This plate is the floor of a 364 kg camera robot's pedestal, used indoors, 40 a year; positions are from its centre, with x along the A-frame. On top stand two upright plates, 730 mm long at y ±188 to 198, and box tubes beside them out to y ±228, while covers end at y ±305; below, a foot at each (±300, ±325) pushes up with at most 5.3 kN through a block 115 mm long, from y 249 to 305, held by M12 screws at x 271 and 329, y 277. Four castors take M8 screws at x 280 and 340, y 130 and 210 in each quarter, a resistor takes M4 screws at (−238, ±73), an earth lug one at (200, 60), and a 4 mm sensor lead comes up at each (±222, ±241).

The feet stand outside the frame, so the plate works as a short cantilever. From the tube's face at y 228 to the foot is 97 mm, which gives 5.3 kN × 97 mm = 514 N m. Counting only the block's 115 mm of width, a 15 mm plate sees 514,000 / (115 × 15² / 6) = 119 MPa, about half the yield of S235. That steel also welds readily to the frame.

At 730 × 610 mm the plate carries the whole foot of the A-frame and ends flush with the covers. It is laser cut, with 5 mm corners, and its holes are drilled in a jig.

The castor threads go right through, as 15 mm gives M8 ample grip. The resistor and earth threads are blind, 9 mm deep. The sensor leads get 10 mm holes, with room for a rubber bush. Laser and drill leave sharp edges, so all those of the top and bottom faces, the holes' mouths included, are broken 0.3 mm for hands.

The model, in CadQuery:

```python
"""Base plate."""

import math
import cadquery as cq

PITCH = {2.5: 0.45, 3: 0.5, 4: 0.7, 5: 0.8, 6: 1, 6.35: 1.27, 8: 1.25, 10: 1.5, 12: 1.75, 16: 2}
CLEAR = {3: 3.4, 4: 4.5, 5: 5.5, 6: 6.6, 8: 9, 10: 11, 12: 13.5, 16: 17.5}
DRILL_POINT = 140
EDGE_BREAK = 0.3  # for hands


def four(x, y, about=(0, 0)):
    return [(about[0] + i * x, about[1] + j * y) for i in (-1, 1) for j in (-1, 1)]


DECK_T = 15
HALF_W = 365
HALF_D = 305
FOOT_X = 300
BLOCK = (115, 56, 50)
BLOCK_Y, BLOCK_BOLT_X = HALF_D - BLOCK[1] / 2, 29
CELL_LEAD_AT = (222, 241)
CASTOR_X = 310
CASTOR_Y = 170
CASTOR_BOLTS = four(40, 30)
DECK_EARTH_AT = (200, 60)
CASES = {  # the controller: width, depth, height and places on the tray
    "Main drive": (56, 160, 190, [(-135, -95), (-75, -95), (-15, -95)]),
    "Wrist drive": (40, 130, 160, [(42, -95), (88, -95), (134, -95)]),
    "Motion computer": (60, 130, 150, [(-136, 105)]),
    "Power supply": (50, 130, 115, [(-73, 105)]),
    "Hold-up module": (34, 130, 115, [(-24, 105)]),
    "Safety unit": (100, 130, 100, [(52, 105)]),
    "Mains filter": (46, 90, 45, [(141, 105)]),
    "Braking resistor": (44, 130, 120, [(-238, 0)])}  # alone on the base plate, 50 from any other case, in the fan's air on its way to the left vents
CASE_EAR = 8
BASE_PLATE_BOLTS = [p for i in (-1, 1) for p in four(FOOT_X + i * BLOCK_BOLT_X, BLOCK_Y)]
BASE_PLATE_THREADS = [p for x, y in CASTOR_BOLTS for p in four(CASTOR_X + y, CASTOR_Y + x)]
CASE_SCREWS = {case: [(x, y + j * (d / 2 + CASE_EAR)) for x, y in places for j in (-1, 1)] for case, (w, d, h, places) in CASES.items()}
RESISTOR_THREADS = CASE_SCREWS["Braking resistor"]
CELL_LEAD_HOLES = four(*CELL_LEAD_AT)


def tapped(d, depth):
    """The cutter of a blind tapped hole, down from the origin: the thread, then the core drill and its point."""
    r, core = d / 2, (d - PITCH[d]) / 2
    deep = depth + 2 * PITCH[d]
    point = core / math.tan(math.radians(DRILL_POINT / 2))
    return (
        cq.Workplane("XZ")
        .polyline([(0, 0), (r, 0), (r, -depth), (core, -depth), (core, -deep), (0, -deep - point)])
        .close()
        .revolve(360, (0, 0, 0), (0, 1, 0))
    )


plate = (
    cq.Workplane("XY")
    .box(2 * HALF_W, 2 * HALF_D, DECK_T, centered=(True, True, False))
    .edges("|Z").fillet(5)
    .faces(">Z").workplane(origin=(0, 0, DECK_T))
    .pushPoints(BASE_PLATE_BOLTS).hole(CLEAR[12])
    .pushPoints(BASE_PLATE_THREADS).hole(8)
    .pushPoints(CELL_LEAD_HOLES).hole(10)
)

for x, y in [DECK_EARTH_AT, *RESISTOR_THREADS]:
    plate = plate.cut(tapped(4, 9).translate((x, y, DECK_T)))

plate = plate.faces("<Z or >Z").edges().chamfer(EDGE_BREAK)  # the outline and the holes' mouths, below and above

result = plate
```
